Job: lock the middle member of a server slide to the outer one when it is fully out.

- The pin is carried by a spring finger, 0.6 mm thick with a 3.1 mm hole. The finger lies flat on the middle member when locked and lifts the pin about 1.2 mm to free it.
- It works through a 4.8 mm hole in the middle member's 1.0 mm sheet. Then come 0.8 mm of air and the outer member's sheet, also 1.0 mm, with a gap 6 mm long.
- Another part slides behind the outer sheet, so nothing may come through.
- While unlocked, the pin's end rubs along the outer member for 300 mm on the way out.
- A push on the server may put 200 N across it.
- 200,000 a year, dry indoor air.

The length follows from the stack. Through 1.0 mm of sheet and 0.8 mm of air, a 2.55 mm pin enters the outer sheet by 0.75 mm and stops 0.25 mm short of its far side. Lifted 1.2 mm, it clears the sheet by nearly 0.4 mm at its lowest edge, as it tilts with the finger.

At 4.5 mm across it has 0.3 mm of play in the middle member's hole. Under load it leans on that hole's edge, so the thin finger isn't asked to hold the push. Shear is small: 200 / 15.9 = 13 MPa. The contact with the gap's straight edge is a line and may dent, which a test must show.

A 3 mm tail goes through the finger and is staked to a head 4.2 mm across and 0.5 mm high. The rubbing end has only a 0.1 mm chamfer, to keep most of the short engagement.

I cold head it in C10C, which stakes easily, and zinc plate it.

The part in CadQuery (millimetres):

```python
"""Lock pin."""

import cadquery as cq

LEAF = 0.6
PIN = 4.5
PIN_L, PIN_TAIL = 2.55, 3


def turned(profile):
    """A profile (radius, z), revolved."""
    return cq.Workplane("XZ").polyline(profile).close().revolve(360, (0, 0, 0), (0, 1, 0))


def pin_body():
    return [(0, -PIN_L), (PIN / 2 - 0.1, -PIN_L), (PIN / 2, 0.1 - PIN_L), (PIN / 2, 0), (PIN_TAIL / 2, 0)]


body = pin_body()
grip = LEAF
head = 4.2
height = 0.5

result = turned(
    body
    + [
        (body[-1][0], grip),
        (head / 2, grip),
        (head / 2, grip + height / 2),
        (head / 2 - height, grip + height),
        (0, grip + height),
    ]
)
```
